- Job: the wrist of a palletizing arm. It hangs on the forearm's nose, is kept level by a rod, and carries the tool's turning drive.
- Datum: the middle of the pivot; ahead, up, right.
- Forearm nose: 68 mm wide over its covers, about 45 in radius; it swings from 20° above level to 106° below.
- Pivot shaft: 38 across in both seats, 116 over the outer faces; its flange takes four M5 on a circle of 53, on the right.
- Tool drive: vertical axis 120 ahead, seat 71 below; spigot 84, eight M5 on a circle of 96. Its motor, 60 square, rises 134 above the seat.
- Levelling rod: pin of 32 at 229 ahead and 161 up, in a lug 40 thick whose right face is at 69; three M5 on a circle of 46. Load 3 kN.
- On the left: two motor sockets on a round plate of 64, and a conduit clamp on two M5, 52 apart.
- Tool and carton: 32 kg. Dusty hall. 160 a year.

This piece joins a fork, a motor room and a long lever, and it rides at the arm's end, where each kilogram loads the drives that carry it. A sand casting in A356 makes it in one light piece, and at 160 a year the pattern pays.

The motor stands inside a closed room, safe from dust and knocks. Its walls are mostly 6 to 9 mm and thicken toward the mouth. At the back, where the room leans forward about 60 above the pivot, the wall thins to about 4; A356 still fills that in sand, but the core must sit true there. A core forms the room and leaves through the drive's mouth below and a 42 mm window on the left, where the sockets go. A third opening vents the core and is plugged afterwards.

The fork's prongs stand 74 apart, which leaves 3 mm on each side of the nose. They are 21 thick and bored in line.

A solid horn rises forward to the levelling rod's lug and leans to the right on its way, so that the rod passes beside the forearm.

The mouth, the prongs, the lug and the pads have machining stock. All other faces stay as cast, with draft.

The part in CadQuery (millimetres):

```python
"""Wrist housing. The origin is the middle of the pivot; X points back, Y up and Z left."""

import math
import cadquery as cq


def polar(radius, angle, origin=(0, 0)):
    return origin[0] + radius * math.cos(math.radians(angle)), origin[1] + radius * math.sin(math.radians(angle))


def circle(diameter, count, start=0):
    return [polar(diameter / 2, start + 360 * k / count) for k in range(count)]


PITCH = {3: 0.5, 4: 0.7, 5: 0.8, 6: 1.0, 8: 1.25, 10: 1.5, 12: 1.75, 16: 2.0}
CORE = {3: 2.5, 4: 3.3, 5: 4.2, 6: 5.0, 8: 6.8, 10: 8.5, 12: 10.2, 16: 14.0}
LEAD_IN, STOCK, DRAFT = 0.5, 3, math.tan(math.radians(1.5))
GREASE_PLUG = (8, 8)
FRONT_LEVER, FRONT_ANGLE = 280, 145
WRIST_OUT = 120
FRONT_ARM = polar(FRONT_LEVER, FRONT_ANGLE)
CLAMP_SPAN = 52
CLAMP_SCREWS = [(0, -CLAMP_SPAN / 2), (0, CLAMP_SPAN / 2)]
WRIST_SEAL = (38, 50, 7)
WRIST_FLANGE = (68, 9)
WRIST_SHAFT_SCREWS = circle(53, 4, 45)
LUG_T = 40
LUG_R = 34
PIN_D = 32
PIN_SCREWS = circle(46, 3, 90)
EYE_GAP = 3
EYE_T = 30
FRONT_FACE = -105
ROD_SPAN = EYE_T + 2 * EYE_GAP
HORN_FACE = FRONT_FACE + ROD_SPAN
HOUSING_FOOT, PRONG_IN, PRONG_OUT = -71, 37, 58
HOUSING = [(HOUSING_FOOT - STOCK, 62, 180, -59, 59, 2.8, 0), (-30, 63, 188, -60, 60, 3.4, 0), (15, 67, 190, -59, 59, 3.6, 0), (45, 73, 185, -56, 56, 3.5, 0), (117, 96, 177, -51, 51, 3.2, 0)]
HOUSING_ROOM = [(-50, 74, 172, -48, 48, 3.2, 0), (-20, 72, 180, -52, 52, 3.4, 0), (15, 74, 183, -52, 52, 3.6, 0), (45, 80, 178, -49, 49, 3.6, 0), (109, 101, 170, -45, 45, 3.4, 0)]
HORN_ROOT, HOUSING_WINDOW, WINDOW_FACE = (-160, 10), (-140, 57, 42), 62
SOCKET_PLATE = (64, 2)
PLATE_SCREWS = circle(53, 3, 60)
SOCKET_ANGLE = -75
WRIST_CLAMP, CONDUIT_ANGLE, CORE_VENT = (-90, -24, 68), -30, (-165, -10, 60)  # a plug closes the vent of the room's core
J4_PILOT = (84, 10)
J4_SCREWS = circle(96, 8, 22.5)


def section(x, y0, y1, z0, z1, n, mid, slope):
    """The outline across X at x: y0 to y1 wide at height mid, z0 to z1 high. n: 2 an ellipse, 3 full, 6 nearly square. Both halves lean in from mid by slope, the draft."""
    y, half, edges = (y0 + y1) / 2, (y1 - y0) / 2, []
    for high in (z1 - mid, z0 - mid):
        lean = min(slope * abs(high), 0.6 * half)
        turns = [k * math.pi / 400 for k in range(401)]
        rise = [abs(math.sin(t)) ** (2 / n) if 0 < k < 400 else 0 for k, t in enumerate(turns)]
        fine = [cq.Vector(x, y + (half - lean * r) * math.copysign(abs(math.cos(t)) ** (2 / n), math.cos(t)), mid + high * r) for t, r in zip(turns, rise)]
        run = [0]
        for a, b in zip(fine, fine[1:]):
            run.append(run[-1] + (b - a).Length)
        points = [fine[0]]
        for k in range(1, 12):
            s = run[-1] * k / 12
            i = sum(r <= s for r in run) - 1
            points.append(fine[i] + (fine[i + 1] - fine[i]) * ((s - run[i]) / (run[i + 1] - run[i])))
        points.append(fine[-1])
        ways = [cq.Vector(0, -lean, way * high).normalized() * (run[-1] / 12) for way in (1, -1)]
        edges.append(cq.Edge.makeSpline(points, tangents=ways, parameters=list(range(13)), scale=False))
    return cq.Wire.assembleEdges(edges)


def rounded(s, depth, how):
    """Rows that close the end s over depth: a "dome", or "flat" with an edge of that radius."""
    x, y0, y1, z0, z1, n, mid = s
    y, out = (y0 + y1) / 2, []
    for f in (0.12, 0.2, 0.3, 0.4, 0.5, 0.6, 0.7, 0.8, 0.87, 0.93, 0.97, 0.99, 1):
        size = f if how == "dome" else 1
        edge = abs(depth) * (1 - f) * (how == "flat")
        out.append((x + depth * (1 - math.sqrt(1 - f * f)), y + (y0 - y) * size + edge, y + (y1 - y) * size - edge, mid + (z0 - mid) * size + edge, mid + (z1 - mid) * size - edge, n, mid))
    return out


def even(rows):
    """Rows at even steps, on curves that pass through the given ones and never overshoot them: a loft through uneven sections bulges."""
    steps = [math.hypot(b[0] - a[0], max(abs(v - u) for u, v in zip(a[1:5], b[1:5]))) for a, b in zip(rows, rows[1:])]
    rates = [[(v - u) / h for u, v in zip(a, b)] for a, b, h in zip(rows, rows[1:], steps)]
    slopes = [rates[0], *([2 * p * q / (p + q) if p * q > 0 else 0 for p, q in zip(a, b)] for a, b in zip(rates, rates[1:])), rates[-1]]
    out, count = [], min(max(round(sum(steps) / 15), 20), 40)
    for i in range(count):
        s, k = i * sum(steps) / (count - 1), 0
        while k < len(steps) - 1 and s > steps[k]:
            s, k = s - steps[k], k + 1
        t, h = s / steps[k], steps[k]
        out.append([(1 + 2 * t) * (1 - t) ** 2 * a + t * (1 - t) ** 2 * h * p + t * t * (3 - 2 * t) * b + t * t * (t - 1) * h * q for a, b, p, q in zip(rows[k], rows[k + 1], slopes[k], slopes[k + 1])])
    return out


def body(rows, at, start=None, end=None):
    """A smooth solid along X through rows (x, y0, y1, z0, z1, n, mid).
    start, end: (depth, "dome" or "flat") closes that end inside the first or last x, round or with an edge radius, and the next row lies further in than depth; None cuts it square. at: where X, Y and Z lie."""
    if start:
        rows = rounded(rows[0], start[0], start[1]) + rows[1:]
    if end:
        rows = rows[:-1] + rounded(rows[-1], -end[0], end[1])[::-1]
    rows = even(rows)
    near = [(rows[max(k - 1, 0)], rows[min(k + 1, len(rows) - 1)]) for k in range(len(rows))]
    steep = [min(math.hypot(1, max(abs(b[1] - a[1]), abs(b[2] - a[2])) / (b[0] - a[0])), 4) for a, b in near]
    return cq.Solid.makeLoft([section(*r, DRAFT * s) for r, s in zip(rows, steep)]).moved(cq.Location(at))


FLIP = cq.Location((0, 0, 0), (1, 0, 0), 180)
UPRIGHT = cq.Plane(origin=(0, 0, 0), xDir=(0, 1, 0), normal=(0, 0, 1))  # rows that rise in a piece whose Z is a pivot's direction
UP = cq.Location(cq.Plane(origin=(0, 0, 0), xDir=(0, 0, 1), normal=(0, 1, 0)))  # in such a piece, a frame whose x, y, z point left, back and up


def spun(points):
    """Half a section (radius, z), revolved about Z."""
    return cq.Workplane("XZ").polyline(points).close().revolve(360, (0, 0, 0), (0, 1, 0)).val()


def rod(d, z0, z1):
    return cq.Solid.makeCylinder(d / 2, z1 - z0, cq.Vector(0, 0, z0))


def tapped(d, depth):
    """A blind thread from z = 0 down: drilled three pitches deeper, to the drill's point."""
    r, floor = CORE[d] / 2, -depth - 3 * PITCH[d]
    return spun([(0, 0), (d / 2, 0), (d / 2, -depth), (r, -depth), (r, floor), (0, floor - r * math.tan(math.radians(20)))])


def blind(d, depth, point=140):
    return spun([(0, 0), (d / 2, 0), (d / 2, -depth), (0, -depth - d / 2 / math.tan(math.radians(point / 2)))])


def seat(d, depth, lead_in=LEAD_IN):
    """A bore from z = 0 down, with its lead-in."""
    return spun([(0, 0), (d / 2 + lead_in, 0), (d / 2, -lead_in), (d / 2, -depth), (0, -depth)])


def cut(part, tool, points=((0, 0),), z=0, frame=cq.Location()):
    """Cuts the tool at points of a frame's XY plane, lifted by z."""
    tools = [tool.moved(frame * cq.Location((x, y, z))) for x, y in points]
    return part.cut(cq.Workplane().newObject(tools))


def blend(part, feature, radius):
    """Adds a cast feature, with a fillet where it meets what is there."""
    old = cq.Compound.makeCompound(part.edges().vals() + feature.Edges())
    return (
        part.union(feature)
        .edges()
        .filter(lambda e: old.distance(cq.Vertex.makeVertex(*e.positionAt(0.4).toTuple())) > 0.01)
        .fillet(radius)
    )


def hull(circles, grow=0.0, z=0.0):
    """The outline that is stretched round circles (x, y, radius), which are listed anticlockwise."""
    spans = []
    for (x0, y0, r0), (x1, y1, r1) in zip(circles, circles[1:] + circles[:1]):
        angle = math.degrees(math.atan2(y1 - y0, x1 - x0) - math.acos((r0 - r1) / math.hypot(x1 - x0, y1 - y0)))
        spans.append((angle, cq.Vector(*polar(r0 + grow, angle, (x0, y0)), z), cq.Vector(*polar(r1 + grow, angle, (x1, y1)), z)))
    edges = []
    for (x, y, r), (a0, _, start), (a1, end, far) in zip(circles, spans[-1:] + spans, spans):
        middle = cq.Vector(*polar(r + grow, a0 + (a1 - a0) % 360 / 2, (x, y)), z)
        edges += [cq.Edge.makeThreePointArc(start, middle, end), cq.Edge.makeLine(end, far)]
    return cq.Wire.assembleEdges(edges)


def web(circles, z0, z1, mid, edge=3):
    """A cast plate round circles, drafted from the parting at mid, its edges rounded off."""
    levels = [(z0, edge), (z0 + 0.3 * edge, 0.3 * edge), (z0 + edge, 0), (mid, 0), (z1 - edge, 0), (z1 - 0.3 * edge, 0.3 * edge), (z1, edge)]
    return cq.Solid.makeLoft([hull(circles, -(back + DRAFT * abs(z - mid)), z) for z, back in sorted(set(levels))], True)


def boss(r, z0, z1, mid, x=0, y=0):
    """A round cast boss, drafted both ways from the parting at mid."""
    wide = r + DRAFT * max(z1 - mid, mid - z0)
    rim = [(wide - DRAFT * abs(z - mid), z) for z in sorted({z0, mid, z1})]
    return spun([(0, z0), *rim, (0, z1)]).moved(cq.Location((x, y, 0)))


def grease_port(part, mouth, long):
    part = cut(part, rod(GREASE_PLUG[0], -12, 1), frame=mouth)
    return cut(part, blind(CORE[GREASE_PLUG[0]], long, 118), frame=mouth)


UNDER_HOUSING = cq.Location((-WRIST_OUT, HOUSING_FOOT, 0)) * UP * FLIP
ON_WINDOW = cq.Location((*HOUSING_WINDOW[:2], WINDOW_FACE), (0, 0, 1), SOCKET_ANGLE)
ON_WRIST_CLAMP = cq.Location(WRIST_CLAMP, (0, 0, 1), CONDUIT_ANGLE)
WRIST_VENT = cq.Location(CORE_VENT), 24  # mouth, length


def wrist_housing_skin():
    way = cq.Vector(*FRONT_ARM, 0) - cq.Vector(*HORN_ROOT, 0)
    horn = [(0, -32, 30, -50, 10, 3, -24), (60, -30, 28, -58, -8, 3, -34), (120, -25, 25, -65, -28, 3, -46), (way.Length, -24, 24, -66, -33, 3, -49)]
    part = cq.Workplane(obj=body(HOUSING, UPRIGHT, end=(46, "dome")))
    part = blend(part, web([(0, 0, 34), (-105, -12, 50)], -PRONG_OUT + 3, PRONG_OUT - 3, 0, edge=5), 4)
    part = (
        part.union(boss(WRIST_FLANGE[0] / 2 + 2, -PRONG_OUT - STOCK, PRONG_OUT + STOCK, 0))
        .union(boss(SOCKET_PLATE[0] / 2, 5, WINDOW_FACE + STOCK, 5, *HOUSING_WINDOW[:2]))
        .union(web([(0, y, 13) for _, y in CLAMP_SCREWS], -22, STOCK, -22, edge=0).moved(ON_WRIST_CLAMP))
        .union(boss(8, -14, 0, -14).moved(WRIST_VENT[0]))
        .union(body(horn, cq.Plane(origin=(*HORN_ROOT, 0), xDir=way, normal=(0, 0, 1))))
    )
    return blend(part, boss(LUG_R - 2, HORN_FACE, HORN_FACE + LUG_T + STOCK, HORN_FACE + LUG_T / 2, *FRONT_ARM), 2.5)


def wrist_housing_cores():
    """The motor's room with its mouth and cable window, and the fork's gap."""
    room = (
        cq.Workplane(obj=body(HOUSING_ROOM, UPRIGHT, start=(5, "flat"), end=(38, "dome")))
        .union(rod(J4_PILOT[0] - 2 * STOCK, -35, 30).moved(UNDER_HOUSING))
        .union(rod(HOUSING_WINDOW[2], 10, 80).moved(cq.Location((*HOUSING_WINDOW[:2], 0))))
    )
    return room, web([(65, 62, 12), (-60, 62, 12), (-44, -62, 12), (65, -62, 12)], -PRONG_IN, PRONG_IN, 0, edge=0)


part = wrist_housing_skin()
for core in wrist_housing_cores():
    part = part.cut(core)
part = cut(part, rod(160, 0, 6), frame=UNDER_HOUSING)
part = cut(part, seat(J4_PILOT[0], 30), frame=UNDER_HOUSING)
part = cut(part, tapped(5, 15), J4_SCREWS, frame=UNDER_HOUSING)
for frame in (cq.Location(), FLIP):
    part = cut(part, rod(80, PRONG_OUT, PRONG_OUT + 6), frame=frame)
    part = cut(part, seat(WRIST_SEAL[0], PRONG_OUT - PRONG_IN + 1), z=PRONG_OUT, frame=frame)
part = cut(part, tapped(5, 14), WRIST_SHAFT_SCREWS, PRONG_OUT, FLIP)
part = cut(part, rod(70, 0, 6), [FRONT_ARM], HORN_FACE + LUG_T)
part = cut(part, seat(PIN_D, LUG_T + 1), [FRONT_ARM], HORN_FACE + LUG_T)
part = cut(part, tapped(5, 12), PIN_SCREWS, HORN_FACE + LUG_T, cq.Location((*FRONT_ARM, 0)))
part = cut(part, rod(SOCKET_PLATE[0] + 6, 0, 6), frame=ON_WINDOW)
part = cut(part, tapped(4, 7), PLATE_SCREWS, frame=ON_WINDOW)
part = cut(part, rod(CLAMP_SPAN + 30, 0, 6), frame=ON_WRIST_CLAMP)
part = cut(part, tapped(5, 12), CLAMP_SCREWS, frame=ON_WRIST_CLAMP)
part = grease_port(part, *WRIST_VENT)

result = part
```
